The housing at the end of a robot forearm is open on one side and needs a lid. Datum: the wrist's pitch axis is y, and x points back along the forearm.
- Opening: rim at y = 22.2, outline x 8 to 40, z ±29. A round drive of 57 mm diameter fills its front and ends at y = 24.
- M2 threads at x = 36.8, z = ±25.8.
- The end wall, x 36 to 40, has a notch 26.4 mm high, centred on z = 0 and open to the rim. Close its outer 3 mm against lint; a cable uses the rest.
- A 4.9 mm lead leaves the drive at z = -12.6 and must come out here. It flexes with every wrist move, and its plug must not feel the pull.
- A cheek swings past at y = 24.5. More than 23 mm from the axis, it never comes within 28° of the +x direction.
- 200 a year, indoors.

The plate is 1.8 mm thick, so it ends flush with the drive at y = 24 and the cheek passes 0.5 mm above it. Its front edge is an arc of 29 mm radius, 0.5 mm clear of the drive. Two countersunk M2 screws hold it.

The lead comes out through a slot 9 mm high that opens into that arc, so the lid can go on after the lead is plugged in. Right behind the slot stands a horn of 3 x 5 mm, 7 mm high, with a small head. A cable tie round horn and lead takes the pull before it reaches the plug. The horn stands taller than the cheek's path, which is possible because it lies within 28° of the +x direction, where the cheek does not reach it.

On the inside a lip 3 mm deep fills the mouth of the notch, with 0.3 mm of play at each end. Lip and horn stand on opposite sides of the plate; printed in PA12 they are one piece without tooling.

The part in OpenSCAD (millimetres):

```openscad
// Wrist cover.

$fn = 96;

CLEAR = 2.2;  // clearance hole of an M2 screw
MODULE_L = 46;
MODULE_D = 57;
SOCKET_Y = 12.6;
GAP = 0.5;
BARREL_R = 29;
FRONT_Y = -22;  // front face of a module that lies across its link
TONGUE_Z = 16.5;
TONGUE_T = 6.6;
TONGUE_IN = TONGUE_Z - TONGUE_T / 2;
SADDLE_L = 40;
SADDLE_TIP = 8;
LID_T = 1.8;
LID_SCREW = 3.2;
HORN_X = 32.5;  // the wrist's lead is tied to a horn of the saddle's cover
HORN_L = 7;
eps = 0.01;

y = FRONT_Y + MODULE_L - LID_T;
end = y + LID_T + HORN_L;

// A side view (x, z), extruded from y[0] to y[1].
module across(y) {
    translate([0, y[1], 0])
        rotate([90, 0, 0])
            linear_extrude(y[1] - y[0])
                children();
}

// A rectangle from x[0] to x[1] and from y[0] to y[1], with round corners.
module span(x, y, radius) {
    translate([x[0] + radius, y[0] + radius])
        offset(r = radius)
            square([x[1] - x[0] - 2 * radius, y[1] - y[0] - 2 * radius]);
}

module block(x, y, z) {
    translate([x[0], y[0], z[0]])
        cube([x[1] - x[0], y[1] - y[0], z[1] - z[0]]);
}

// A hole for an ISO 10642 screw, down from z = 0.
module sunk(d, clear, depth) {
    translate([0, 0, -depth - eps])
        cylinder(d = clear, h = depth + 2 * eps);
    head = 0.62 * d;
    slope = (1.12 * d - d / 2) / head;
    translate([0, 0, -head])
        cylinder(r1 = d / 2, r2 = 1.12 * d + slope * eps, h = head + eps);
}

// The side view of a saddle behind its module.
module saddle_side(clearance = 0.2, c = 1) {
    difference() {
        polygon([
            [SADDLE_TIP, -BARREL_R],
            [SADDLE_L - c, -BARREL_R],
            [SADDLE_L, -BARREL_R + c],
            [SADDLE_L, BARREL_R - c],
            [SADDLE_L - c, BARREL_R],
            [SADDLE_TIP, BARREL_R]
        ]);
        circle(MODULE_D / 2 + clearance, $fn = 360);
    }
}

difference() {
    union() {
        difference() {
            across([y, y + LID_T])
                saddle_side(GAP);
            // a lead comes out here, beside the plane in which the arm folds
            across([y - eps, y + LID_T + eps])
                span([20, HORN_X], [-SOCKET_Y - 4.5, -SOCKET_Y + 4.5], 2);
        }
        block([HORN_X, HORN_X + 3], [y, end], [-SOCKET_Y - 2.5, -SOCKET_Y + 2.5]);
        block([HORN_X, HORN_X + 4], [end - 1.2, end], [-SOCKET_Y - 2.5, -SOCKET_Y + 2.5]);
        block([SADDLE_L - 4, SADDLE_L], [y - 3, y + eps], [0.3 - TONGUE_IN, TONGUE_IN - 0.3]);
    }
    for (side = [-1, 1])
        translate([SADDLE_L - LID_SCREW, y + LID_T, side * (BARREL_R - LID_SCREW)])
            rotate([-90, 0, 0])
                sunk(2, CLEAR, LID_T);
}
```
